The operator of a sawing machine opens and closes its clamp with a 190 mm handwheel, and needs a finger grip on the wheel for spinning it quickly through up to 16 turns. The grip stands parallel to the wheel's axis, 81 mm from it and toward the operator, on a cast-iron boss with a flat face 16 mm across and an M8 thread right through its 17 mm depth; nothing may stand out behind the boss. It must take 100 N sideways at any point along it, in abrasive dust and under gloved hands, and 30 are made a year.

A fixed grip in one piece has no bearing for the dust to wear, so I turn it from C45 bar and chrome-plate it to keep it smooth under the glove.

It stands 60 mm out from the boss. The body widens from 12 mm at the neck to 14 mm, which helps keep the fingers from slipping off, and ends in a 20 mm long cylinder with a 3 mm radius. The 12 mm neck seats inside the 16 mm face of the boss. Two flats, 10 mm apart, let a spanner tighten it without marking the grip.

The M8 stud is 14 mm long and so ends 3 mm inside the boss. A 6.2 mm undercut beside the shoulder lets the neck seat flat. It is also the weakest section: 100 N at the far end, on a lever of 62.5 mm, gives about 270 MPa, which C45 bar carries without yielding.

The model, in FreeCAD:

```python
"""Handle."""

import FreeCAD as App
import Part
from FreeCAD import Vector

HANDLE_L = 60
GRIP_D, GRIP_L, GRIP_R = 14, 20, 3
HANDLE_STUD_L, NECK_D, NECK_L, NECK_FLATS = 14, 12, 6, 10
PITCH = {4: 0.7, 5: 0.8, 6: 1, 8: 1.25, 10: 1.5, 12: 1.75, 16: 2}
UNDERCUT = {8: 6.2, 12: 9.4, 30: 27.7}  # relief at the end of a thread


def shank(d, length, edge=0.6):
    """A chamfered stud from z = -length up to its undercut, and on to z = 0."""
    relief = 2 * PITCH[d]
    tip = Part.makeCone(d / 2 - edge, d / 2, edge, Vector(0, 0, -length))
    body = Part.makeCylinder(d / 2, length - edge - relief, Vector(0, 0, edge - length))
    undercut = Part.makeCylinder(UNDERCUT[d] / 2, relief, Vector(0, 0, -relief))
    return [tip, body, undercut]


def make_handle():
    stud = shank(8, HANDLE_STUD_L, 1)

    # Spanner flats
    neck = Part.makeCylinder(NECK_D / 2, NECK_L)
    neck = neck.common(Part.makeBox(NECK_FLATS, 2 * NECK_D, NECK_L, Vector(-NECK_FLATS / 2, -NECK_D, 0)))

    taper = Part.makeCone(NECK_D / 2, GRIP_D / 2, HANDLE_L - GRIP_L - NECK_L, Vector(0, 0, NECK_L))

    grip = Part.makeCylinder(GRIP_D / 2, GRIP_L, Vector(0, 0, HANDLE_L - GRIP_L))
    rim = [e for e in grip.Edges if e.CenterOfMass.z > HANDLE_L - 0.01]
    grip = grip.makeFillet(GRIP_R, rim)

    return neck.multiFuse([*stud, taper, grip]).removeSplitter()


result = make_handle()
Part.show(result)
```
